- Connects a robot mop's removable water tank to the suction tube of its pump; 100,000 a year.
- Datum: the rear face of a fixed PC-ABS wall, plus toward the tank. The wall is 2.9 thick, with a hole 5 across.
- The tank slides on along the hole's axis. Its rubber slit valve, made for a 4 mm spigot, has its rim at +1.75 and its lips end at +8.75. The lips must be held open while the tank is in.
- On the other side, a silicone tube of 2 bore and 4 outside is pushed on.
- Flow up to 80 ml/min, by suction.
- Each refill pushes and pulls on the part; expect several thousand.
- Water with a little floor cleaner.

The tank's push is the main load, so the flange sits on the tank's side of the wall and bears on it. It is 8 across and 1.2 thick, which stays 0.55 clear of the valve's rim. A shank 4.94 across fills the hole, and glue seals both and takes the pull when the tank leaves.

The nose is about 4 across, as the valve wants, and ends at +11, 9.8 beyond the flange. It passes the lips by 2.2, so they stay open even if the tank stops slightly short. Its tip narrows to 2.2 at the end face to part the slit, and the edge round that face is rounded to 0.4, since a sharp one can nick the lips over several thousand refills.

The tail reaches 5.9 beyond the shank and is 3.1 to 3.3 across, so the 2 mm tube stretches on and holds. The bore narrows to 1.3 near the flange, where two core pins meet; 80 ml/min passes there at about 1 m/s. It is one small PC-ABS moulding, parted at the flange.

The part in OpenSCAD (millimetres):

```openscad
// Water coupling. Its nose pushes through the slit of the tank's valve; z = 0 is the bulkhead's rear face.

$fn = 96;

TUBE_D = 4;
COUPLING_NOSE = 11;

seat = TUBE_D / 2 + 0.47;

function point(corner) = [corner[0], corner[1]];
function unit(v) = v / norm(v);

// The arc of radius r that rounds corner p between its neighbours.
function fillet(before, p, after, r, steps = 16) =
    let (
        a = unit(before - p),
        b = unit(after - p),
        angle = acos(a * b),
        centre = p + unit(a + b) * r / sin(angle / 2),
        start = p + a * r / tan(angle / 2) - centre,
        end = p + b * r / tan(angle / 2) - centre,
        sweep = 180 - angle
    )
    [for (i = [0 : steps])
        centre + (start * sin(sweep * (1 - i / steps)) + end * sin(sweep * i / steps)) / sin(sweep)];

// A closed profile of [radius, z] turned about an upright axis; a third number rounds that corner.
module revolved(profile) {
    n = len(profile);
    rotate_extrude()
        polygon([
            for (i = [0 : n - 1])
                let (p = point(profile[i]))
                each len(profile[i]) == 3
                    ? fillet(point(profile[(i + n - 1) % n]), p, point(profile[(i + 1) % n]), profile[i][2])
                    : [p]
        ]);
}

module coupling() {
    revolved([
        [0.7, -8.5],
        [1.55, -8.5],
        [1.65, -2.6],
        [seat, -2.6],
        [seat, 0],
        [4, 0],
        [4, 1.2],
        [2.05, 1.2],
        [1.95, COUPLING_NOSE - 1.8],
        [1.4, COUPLING_NOSE, 0.4],
        [0.75, COUPLING_NOSE],
        [0.65, 0.6]
    ]);
}

coupling();
```
